Under a portable welding arm, three of these pieces tie three switchable magnets to a 200 mm round plate whose underside is 81 mm above the work surface. Measured from the arm's axis, with x midway between two magnets, the magnets point 60° to either side; each is 46 mm wide and 52 mm high, runs from 105 to 208 mm out, and has M6 threads 12 mm deep in its sides at 128 and 172 mm, 28 mm up, while the plate has 5.5 mm holes at x = 63, y = 0 and ±36. The arm's tipping moment peaks at 200 N m, so each piece passes up to 430 N to each magnet it touches; only the magnets may touch the work, which is dusty and spattered, and 300 pieces are needed a year.

Each piece must lie flat against two magnets and reach up to the plate between them. A 10 mm strip of 5052-H32, laser-cut and bent twice by 30°, does this without a weld. The alloy takes the bends at a 14 mm inner radius.

The thickness comes from the top edge. It has three M5 threads, 12 mm deep, and 10 mm leaves 2.5 mm of metal on either side of each.

The middle rises to the plate at 81 mm. The legs slope down to 52 mm, level with the magnets, and end 190 mm out. The lower edge stays 7 mm off the work. Where a leg has come down to its 45 mm height, the load gives 430 x 45.5 / 3,375 = 6 MPa, so it hardly flexes. Two 6.6 mm holes in each leg meet the magnet's threads. The middle also has a 52 x 26 mm slot.

The part in CadQuery (millimetres):

```python
"""Base cheek."""

import math
import cadquery as cq

MAGNET_W = 46
MAGNET_S = (105, 208)
MAGNET_H = 52
MAGNET_SCREW_S = (128, 172)
MAGNET_SCREW_Z = 28
CHEEK_T, CHEEK_R, CHEEK_BEND, CHEEK_END, CHEEK_Z = 10, 58, 14, 190, (7, 81)
CHEEK_WINDOW, CHEEK_WINDOW_Z, CHEEK_SCREW_Y = (52, 26), 45, 36
CHEEK_THREAD = 12
PITCH = {2.5: 0.45, 3: 0.5, 4: 0.7, 5: 0.8, 6: 1, 8: 1.25, 16: 2}
CLEAR = {2.5: 2.9, 3: 3.4, 4: 4.5, 5: 5.5, 6: 6.6, 8: 9}


def tap_drill(m, depth):
    """Diameter and full depth of the drill for a blind thread."""
    return m - PITCH[m], depth + 2 * PITCH[m]


def tapped(m, depth):
    """Blind threads, with the drill's hole under them."""
    d, drill_depth = tap_drill(m, depth)
    return (
        cq.Workplane("XZ")
        .polyline([
            (0, 0),
            (m / 2, 0),
            (m / 2, -depth),
            (d / 2, -depth),
            (d / 2, -drill_depth),
            (0, -drill_depth - 0.3 * d),
        ])
        .close()
        .revolve(360, (0, 0), (0, 1))
    )


def cheek_line(x, side):
    """Corners of one face of the cheek: x of its middle, distance of its legs from their centre lines."""
    c, h = math.cos(math.radians(60)), math.sin(math.radians(60))
    fold = 2 * x - math.sqrt(3) * side  # along a leg, where the cheek bends
    return [
        (along * c + side * h, s * (along * h - side * c))
        for s, along in ((1, CHEEK_END), (1, fold), (-1, fold), (-1, CHEEK_END))
    ]


CHEEK_SLOPE = ((MAGNET_S[0] - 12, CHEEK_Z[1]), (MAGNET_S[0] + 6, MAGNET_H))
CHEEK_TOP_SCREWS = [(CHEEK_R + CHEEK_T / 2, s * CHEEK_SCREW_Y) for s in (-1, 0, 1)]
CHEEK_SIDE_SCREWS = [(along, MAGNET_SCREW_Z) for along in MAGNET_SCREW_S]


def make_base_cheek():
    near = cheek_line(CHEEK_R, MAGNET_W / 2)
    far = cheek_line(CHEEK_R + CHEEK_T, MAGNET_W / 2 + CHEEK_T)
    part = (
        cq.Workplane("XY", origin=(0, 0, CHEEK_Z[0]))
        .polyline(near + far[::-1])
        .close()
        .extrude(CHEEK_Z[1] - CHEEK_Z[0])
    )
    for x, r in ((CHEEK_R, CHEEK_BEND + CHEEK_T), (CHEEK_R + CHEEK_T, CHEEK_BEND)):
        part = part.edges("|Z").filter(lambda e: abs(e.Center().x - x) < 0.01).fillet(r)

    slope = (
        cq.Workplane("XZ")
        .polyline([*CHEEK_SLOPE, (CHEEK_END + 1, MAGNET_H), (CHEEK_END + 1, CHEEK_Z[1])])
        .close()
        .extrude(MAGNET_W, both=True)
    )
    for s in (-1, 1):  # the legs are lower than the middle
        part = part.cut(slope.rotate((0, 0, 0), (0, 0, 1), 60 * s))

    window = (
        cq.Workplane("YZ", origin=(CHEEK_R, 0, CHEEK_WINDOW_Z))
        .slot2D(*CHEEK_WINDOW)
        .extrude(CHEEK_T)
    )
    part = part.cut(window)

    for s in (-1, 1):
        side_holes = (
            cq.Workplane("XZ", origin=(0, -s * MAGNET_W / 2, 0))
            .pushPoints(CHEEK_SIDE_SCREWS)
            .circle(CLEAR[6] / 2)
            .extrude(s * CHEEK_T)
        )
        part = part.cut(side_holes.rotate((0, 0, 0), (0, 0, 1), 60 * s))

    thread = tapped(5, CHEEK_THREAD)
    for x, y in CHEEK_TOP_SCREWS:
        part = part.cut(thread.translate((x, y, CHEEK_Z[1])))
    return part


result = make_base_cheek()
```
